On the M8 x 1 end of a ball screw, this piece presses a bearing's inner ring (8 mm bore, 12 mm outside) against the screw's shoulder and must not work loose as the screw starts, stops and reverses. Measured from the ring's face, the ring lies 1.5 mm deep in a 15 mm hole of a fixed block, the bearing's fixed seal starts just outside the ring and 0.3 mm below its face, and a coupling begins at 8.5 mm. It carries 300 N of thrust, or 1,260 N when the motor stalls, has to be tightened with a spanner from the side, and 1,500 are used a year.

A face that is not square to the thread would bend the screw as it tightens. The nut is therefore turned, with thread and bearing face cut in one chucking, in free-cutting steel 11SMnPb30 that is blackened afterwards.

It is 13 mm across, which leaves 1 mm all round in the block's hole. A 0.3 mm chamfer brings the pressing face down to 12.4 mm, close to the ring's 12 mm, and the seal lies 0.3 mm deeper. At 8 mm long it has eight turns of thread and stays 0.5 mm short of the coupling.

Two flats, 12 mm apart, take the spanner. An M2.5 set screw locks the nut. Its hole is 5 mm from the pressing face, outside the block, and at 45° to the flats, where the wall is a full 2.5 mm. A 2.5 mm screw then ends flush.

The model, in build123d:

```python
"""Locknut."""

from build123d import *

LEAD_IN = 0.3  # chamfer on both outer edges
M2_5 = 2.5
LOCKNUT_D, LOCKNUT_L, LOCKNUT_FLATS = 13, 8, 12
LOCKNUT_THREAD = 8
SET_SCREW_AT = 5
SET_SCREW_TURN = 45

with BuildPart() as nut:
    Cylinder(LOCKNUT_D / 2, LOCKNUT_L, align=(Align.CENTER, Align.CENTER, Align.MIN))
    chamfer(nut.edges().filter_by(GeomType.CIRCLE), LEAD_IN)
    Hole(LOCKNUT_THREAD / 2)
    # Spanner flats and the set screw's hole
    Box(LOCKNUT_FLATS, 2 * LOCKNUT_D, 3 * LOCKNUT_L, mode=Mode.INTERSECT)
    with BuildSketch(Plane.XZ.rotated((0, 0, SET_SCREW_TURN))):
        with Locations((0, SET_SCREW_AT)):
            Circle(M2_5 / 2)
    extrude(amount=-LOCKNUT_D, mode=Mode.SUBTRACT)

result = nut.part
```
